- Holds the waist servo and its bearing in the neck of a robot's body. Datum: shaft axis; h = 0 at the neck's lower end, h upward; x and y as seen from below.
- Neck: 84 mm bore, key way at +y from h = 0; four bosses end at h = 9, radius 35, at 45° and every 90°, piloted for 2.9 mm screws driven from below.
- Servo, shaft down: case x −10.35 to 30.35, y ±9.85; tab holes x −14.5 and 34.5, y ±5. Its rubber mounts seat at h = 5.2.
- Bearing: 37 mm outer ring, upper face at h = −2.5. Its housing (36.96 bore, floating 0.35 mm) takes four 2.2 mm screws at h = 0, radius 23.5, at 55°, 125°, 235°, 305°. The hub stays within radius 14.5. The rim of a fixed plate, radius 39 to 45, lies 1 mm below the neck; inside it a fixed track disc, radius 30 to 39, has its upper face at h = −3.9.
- Brush block 7 × 8, flange 7 × 20 seated at h = 5, x = −34, held by two 2.2 mm screws at y ±7.5.
- Load: 1.8 N m tilt, without closing a 1 mm rim gap; 100 N push, 65 mm above h = 0.
- 20 a year.

Stiffness decides this piece. A plain 3 mm disc with a servo's window through its middle would bend under the arm's 1.8 N m and let the rims touch. I keep the web 3 mm thick but add a rim, beams round the servo and a rib to each neck screw, all reaching 9 mm deep. A strip 9 mm deep is 27 times as stiff as one 3 mm deep.

Printed PA12 makes this open lattice in one piece, with the window, servo bosses and brush seat.

The push gives 6.5 N m at the web. Across screw rows 49.5 mm apart, that is 66 N on each of two screws. Their heads sink into 6.5 mm counterbores, clear of the fixed track disc, with 3 mm of floor under them.

Two arcs stand 2.5 mm proud to carry the bearing's outer ring. They are 36.3 mm across, so the housing can still float 0.35 mm around them.

The model, in build123d:

```python
"""Waist web. A rim, a frame of beams round the servo and a rib to each of the neck's screws carry the arms' moment.
Drawn in the servo's frame: z runs down the shaft, so that h = 10 - z; x and y are the brief's."""

import math
from build123d import *

R, WALL = 45, 3  # the neck's outer radius, and the thickness of neck and web
BORE = R - WALL
FIT = 0.25  # a side, spigot in bore
LEAD_IN = 0.5
SPIGOT = BORE - FIT
SPIGOT_WALL = 2.5
SPIGOT_BORE = SPIGOT - SPIGOT_WALL
KEY = (1, 3, 2)  # height, width and length of the key that clocks a spigot
FOUR = (0, 90, 180, 270)
SERVO_PILOT = 2.4
SMALL_PILOT = 1.8
M3_CLEAR = 3.4
CASE_MID = 10
TAB_T = 2.5
TAB_HOLES = [(CASE_MID + x, y) for x in (-24.5, 24.5) for y in (-5, 5)]
MOUNT_T = 2
EYELET_FLANGE = (6, 0.3)
TAB_RISE = MOUNT_T + EYELET_FLANGE[1]  # a tab stands so far off its bosses
WINDOW, LEAD_NOTCH = (41.3, 20.8), (2.2, 5.4)
WEB_FACE = 10
BOSS_D = 7
BEARING_OD = 37
BEARING_LAND = 1.5
BEARING_Z = 12.5
SEAT_GRIP = 0.02
HOUSING_R = 20.8
HOUSING_HOLE_R = 23.5
HOUSING_HOLES = (55, 125, 235, 305)
HOUSING_FLOAT = 0.35
HOUSING_PILOT_DEPTH = 7.5
RIB_T = 3
WEB_DEPTH, WEB_BEAM_Y, WEB_BEAM_X, HEAD_ROOM = 9, 12.4, -22.5, 6.5  # the waist web's rim and beams, and the counterbore for a pan head
TRACK_R = (32.5, 35.5)
BRUSH, BRUSH_FLANGE, BRUSH_SCREW_Y, BRUSH_SEAT = (7, 8), (7, 20, 1.5), 7.5, 5
NECK_SCREW_R = 35
UP = (Align.CENTER, Align.CENTER, Align.MIN)
DOWN = (Align.CENTER, Align.CENTER, Align.MAX)
FLIP = Rot(180, 0, 0)


def polar(radius, angle, z=0):
    return Vector(radius * math.cos(math.radians(angle)), radius * math.sin(math.radians(angle)), z)


def turned(*profile, mode=Mode.ADD):
    """A (radius, z) outline revolved about z."""
    with BuildSketch(Plane.XZ) as section:
        Polygon(*profile, align=None)
    revolve(section.sketch, Axis.Z, mode=mode)


def holes(places, diameter, depth):
    """Holes that go in against each place's z."""
    with Locations(*places):
        Cylinder(diameter / 2, depth, align=DOWN, mode=Mode.SUBTRACT)


def key(seam, radius=SPIGOT, way=False):
    """The key on a spigot, or the way for it. The frame seam lies on the axis, its x toward the key and its z into the shell."""
    play = FIT * way
    with Locations(seam * Pos(radius, 0, 0)):
        Box(2 * (KEY[0] + play), KEY[1] + 2 * play, KEY[2] + 2 * play, align=UP, mode=Mode.SUBTRACT if way else Mode.ADD)


def ribs(angles, *profile):
    """Radial ribs with a (radius, z) outline."""
    for angle in angles:
        with BuildSketch(Plane.XZ.rotated((0, 0, angle))) as section:
            Polygon(*profile, align=None)
        extrude(section.sketch, RIB_T / 2, both=True)


def beams(plane, offsets, *profile):
    """Straight ribs with one outline, drawn in the plane and set off from it."""
    for offset in offsets:
        with BuildSketch(plane.offset(offset)) as section:
            Polygon(*profile, align=None)
        extrude(section.sketch, RIB_T / 2, both=True)


def servo_window(z0, z1):
    """The opening for a standard servo's case, with a notch for its lead."""
    with BuildSketch(Plane.XY.offset(z0)) as window:
        with Locations((CASE_MID, 0)):
            Rectangle(*WINDOW)
        with Locations((CASE_MID - WINDOW[0] / 2, 0)):
            Rectangle(2 * LEAD_NOTCH[0], LEAD_NOTCH[1])
    extrude(window.sketch, z1 - z0, mode=Mode.SUBTRACT)


HOUSING_PILOTS = [Pos(polar(HOUSING_HOLE_R, a, WEB_FACE)) for a in HOUSING_HOLES]


def bearing_stand(low):
    """In the servo's frame, from low upward: a wall on each side of the case, with a land for the bearing's outer ring and bosses for the housing."""
    outer = BEARING_OD / 2 - SEAT_GRIP - HOUSING_FLOAT
    land = outer - BEARING_LAND
    with BuildPart() as stand:
        turned((land, low), (HOUSING_R + 1, low), (HOUSING_R + 1, WEB_FACE), (outer, WEB_FACE), (outer, BEARING_Z), (land, BEARING_Z))
        Box(2 * R, WINDOW[1], 2 * R, mode=Mode.SUBTRACT)
        with Locations(*HOUSING_PILOTS):
            Cylinder(BOSS_D / 2, WEB_FACE - low, align=DOWN)
        holes(HOUSING_PILOTS, SMALL_PILOT, HOUSING_PILOT_DEPTH)
    return stand.part


def servo_web(radius, low=TAB_T):
    """A flat web in the servo's frame, with the bearing's stand on it and bosses behind it for the tabs' mounts."""
    seat = TAB_T + TAB_RISE
    with Locations((0, 0, WEB_FACE)):
        Cylinder(radius, WALL, align=DOWN)
    with Locations(*[(x, y, seat) for x, y in TAB_HOLES]):
        Cylinder(BOSS_D / 2, WEB_FACE - seat, align=UP)
    add(bearing_stand(low))
    servo_window(low, WEB_FACE)
    holes([Pos(x, y, WEB_FACE) for x, y in TAB_HOLES], SERVO_PILOT, WEB_FACE - seat)
    holes(HOUSING_PILOTS, SMALL_PILOT, HOUSING_PILOT_DEPTH)


WEB_SEAM = Pos(0, 0, WEB_FACE) * Rot(0, 0, 90) * FLIP
WEB_BACK = WEB_FACE - WEB_DEPTH
NECK_SCREWS = [Pos(polar(NECK_SCREW_R, a + 45, WEB_BACK + WALL)) for a in FOUR]
BRUSH_PLACE = Pos(-sum(TRACK_R) / 2, 0, BRUSH_SEAT)
BRUSH_SCREWS = [BRUSH_PLACE * Pos(0, way * BRUSH_SCREW_Y, -BRUSH_FLANGE[2]) * FLIP for way in (-1, 1)]

under = WEB_FACE - WALL
with BuildPart() as piece:
    turned((SPIGOT_BORE, under), (SPIGOT_BORE, WEB_BACK), (SPIGOT - LEAD_IN, WEB_BACK), (SPIGOT, WEB_BACK + LEAD_IN), (SPIGOT, under))
    span = lambda a, b: [(a, under), (a, WEB_BACK), (b, WEB_BACK), (b, under)]
    chord = lambda offset: math.sqrt((SPIGOT_BORE + 1) ** 2 - offset**2)
    beams(Plane.XZ, (-WEB_BEAM_Y, WEB_BEAM_Y), *span(WEB_BEAM_X, chord(WEB_BEAM_Y)))
    beams(Plane.YZ, (WEB_BEAM_X,), *span(-NECK_SCREWS[0].position.Y, NECK_SCREWS[0].position.Y))
    ribs([a + 45 for a in FOUR], *span(HOUSING_R, SPIGOT_BORE + 1))
    with Locations(*[s * Pos(0, 0, -WALL) for s in NECK_SCREWS]):
        Cylinder(HEAD_ROOM / 2 + 2, under - WEB_BACK, align=UP)
    with Locations(BRUSH_PLACE):
        Box(*BRUSH_FLANGE[:2], under - BRUSH_SEAT, align=UP)
    servo_web(SPIGOT, WEB_BACK)
    key(WEB_SEAM)
    holes(NECK_SCREWS, M3_CLEAR, WALL)
    holes([s * FLIP for s in NECK_SCREWS], HEAD_ROOM, WEB_DEPTH)
    with Locations(BRUSH_PLACE):
        Box(BRUSH[0] + 2 * FIT, BRUSH[1] + 2 * FIT, WEB_DEPTH, align=UP, mode=Mode.SUBTRACT)
    holes(BRUSH_SCREWS, SMALL_PILOT, WEB_DEPTH)

result = piece.part
```
